Please design the rear wall of a drive housing on a robot's carriage. It carries the rear edge of a sheet hood, and two screws in it push a gearbox sideways to set the mesh of pinion and rack.

Datum is the middle of its milled seat on the carriage plate, x to the right, z up. Three M8 screws come up through the plate at x −160, 40 and 185. The hood is 404 wide inside, with bends of 3 mm inner radius. Its underside lies at z 219, and M6 screws come down at x −160, 0 and 160. The gearbox's flange has a straight edge parallel to the wall, 15.5 in front of the M8 row. The M10 push screws meet it at x 70 and 160, z 17. Gear forces can press back with 2.4 kN in all. 120 a year, indoors.

Thickness comes first, because the screws from below and above end in the plate's edges. At 15 mm an M8 thread keeps 3.5 mm of steel on either side, and 8 mm remain between wall and gearbox. S235 is enough: the push screws sit 17 mm above the foot, so 2.4 kN bends the wall with only 41 Nm.

The wall is plasma-cut, 402 wide and 219 high. That leaves 1 mm on each side inside the hood, and the 6 mm top corners clear the hood's bends. The foot is then milled, so that the wall stands square on its seat.

The M8 threads are 20 deep and the M6 threads 14. The two M10 threads go right through, so the push screws can be turned and locked from outside. They pass beside the foot's threads, not across them.

The model, in build123d:

```python
"""Back wall. Here y is up and z points toward the gearbox, from the wall's outer face; the brief's datum is at x 550, y -2."""

from dataclasses import dataclass, replace
from build123d import *

DOWN = (0, 0, -1)
COARSE = {3: 0.5, 4: 0.7, 5: 0.8, 6: 1, 8: 1.25, 10: 1.5, 12: 1.75, 16: 2, 20: 2.5, 24: 3}


@dataclass(frozen=True)
class Holes:
    """Like holes. points: their mouths; way: out of the metal; sink: a counterbore's diameter and depth."""
    points: list
    way: tuple
    d: float
    depth: float
    through: bool = False
    pitch: float = 0
    sink: tuple = (0, 0)
    reamed: bool = False

    @property
    def core(self):
        return round(self.d - self.pitch + 0.01, 1) if self.pitch else self.d

    @property
    def drilled(self):
        return self.depth if self.through else self.depth + 2 * self.pitch + self.reamed

    def at(self, place):
        way = (place * Pos(self.way)).position - place.position
        return replace(self, points=[tuple((place * Pos(p)).position) for p in self.points], way=tuple(way))

    def seats(self, lift=0):
        return [Plane(p, z_dir=self.way).offset(lift - self.sink[1]).location for p in self.points]


def grid(xs, ys, zs):
    return [(x, y, z) for x in xs for y in ys for z in zs]


def both(size, about=0):
    return about - size, about + size


def tapped(points, way, d, depth, through=False, pitch=0):
    return Holes(points, way, d, depth, through, pitch or COARSE[d])


SHEET = 3
SKIM = 2
DRIVE_X = 665
HOUSE_X = (345, 755)
HOUSE_H = 220
WALL_T = 15
HOOD_SCREW_X = (390, 550, 710)
WALL_THREADS = tapped(grid(HOOD_SCREW_X, [HOUSE_H - SHEET], [WALL_T / 2]), (0, 1, 0), 6, 14)
WALL_FOOT_THREADS = tapped(grid((390, 560, 600, 730), [-SKIM], [WALL_T / 2]), (0, -1, 0), 8, 20)
BACK_FOOT_THREADS = replace(WALL_FOOT_THREADS, points=grid((390, 590, 735), [-SKIM], [WALL_T / 2]))
PUSH_THREADS = tapped(grid(both(45, DRIVE_X), [15], [0]), DOWN, 10, WALL_T, True)  # push the pinion into mesh


def outline(corners, plane=Plane.XY):
    """A sketch through corners (x, y) or (x, y, radius)."""
    with BuildSketch(plane) as sketch:
        Polygon(*[c[:2] for c in corners], align=None)
        for x, y, radius in (c for c in corners if any(c[2:])):
            fillet(sketch.vertices().sort_by_distance((x, y, 0))[0], radius)
    return sketch.sketch


def ring(corners):
    with BuildPart() as part:
        revolve(outline(corners, Plane.XZ), Axis.Z)
    return part.part


def cut_round(holes, corners):
    tool = ring(corners)
    with Locations(*holes.seats(holes.sink[1])):
        add(tool, mode=Mode.SUBTRACT)


def drill(*sets):
    """Drilled, counterbored, reamed and tapped holes."""
    for holes in sets:
        r, core, (sink_d, sink_depth) = holes.d / 2, holes.core / 2, holes.sink
        mouth = [(sink_d / 2, 1), (sink_d / 2, -sink_depth), (r, -sink_depth)] if sink_d else [(r, 0)]
        if holes.pitch and not holes.through:
            end = [(r, -holes.depth), (core, -holes.depth), (core, -holes.drilled), (0, -holes.drilled)]
        else:
            end = [(r, -holes.drilled), (0, -holes.drilled)]
        cut_round(holes, [(0, mouth[0][1]), *mouth, *end])


def wall_blank(stock=0):
    (x0, x1), foot, top = HOUSE_X, -SKIM - stock, HOUSE_H - SHEET
    with BuildPart() as part:
        extrude(outline([(x0 + 4, foot), (x1 - 4, foot), (x1 - 4, top, 6), (x0 + 4, top, 6)]), WALL_T)
    return part.part


with BuildPart() as part:
    add(wall_blank())
    drill(WALL_THREADS, BACK_FOOT_THREADS, PUSH_THREADS)

result = part.part
```
